This is the upright body of the steam dome on a toy locomotive. It is a dummy and stands on top of the boiler, a barrel 32 mm across outside.

All heights are from the barrel's axis. A separate domed cap closes the top. Its rim has an 18.66 mm bore, straight from 27.2 to 29 mm up; above that the cap widens into a bead. The body has to fill the rim over that whole height. Below, it must meet the barrel all round without a visible gap. The boiler has a 2 mm vent hole under the dome, which must stay open to its inside. Children will lift the engine by the dome, so count on 3.5 N. Body and cap are painted after they are fixed. We make 8,000 a year.

The cap's bore leaves little choice of diameter: 18.6 mm outside gives 0.03 mm a side for solder. The body is a plain tube of 0.3 mm tinplate, open at both ends, so the vent stays clear.

It is blanked flat with the saddle curve already cut, wrapped round a mandrel and soldered along one seam. A drawn cup would have no seam, but its saddle would have to be cut afterwards in a thin round wall. The saddle follows the barrel's 16 mm radius, so the foot touches all round and takes a continuous line of solder, far more than 3.5 N needs. The top is square, 29 mm above the barrel's axis, where the cap's straight rim ends. The seam has a 0.1 mm gap for solder, and lies on the side that faces the cab.

The model, in CadQuery:

```python
"""Dome. Its origin lies on the boiler's axis."""

import cadquery as cq

TIN = 0.3
SEAM = 0.1
BOILER_R = 16
BOILER_Z = 47
DOME_R = 9.3
DOME_TOP = 76

height = DOME_TOP - BOILER_Z

seam = (
    cq.Workplane("XY")
    .box(2 * DOME_R, SEAM, height, centered=(False, True, False))
    .translate((-2 * DOME_R, 0, 0))
)
boiler = cq.Workplane("YZ").circle(BOILER_R).extrude(BOILER_R, both=True)

result = (
    cq.Workplane("XY")
    .circle(DOME_R)
    .circle(DOME_R - TIN)
    .extrude(height)
    .cut(seam)
    .cut(boiler)
)
```
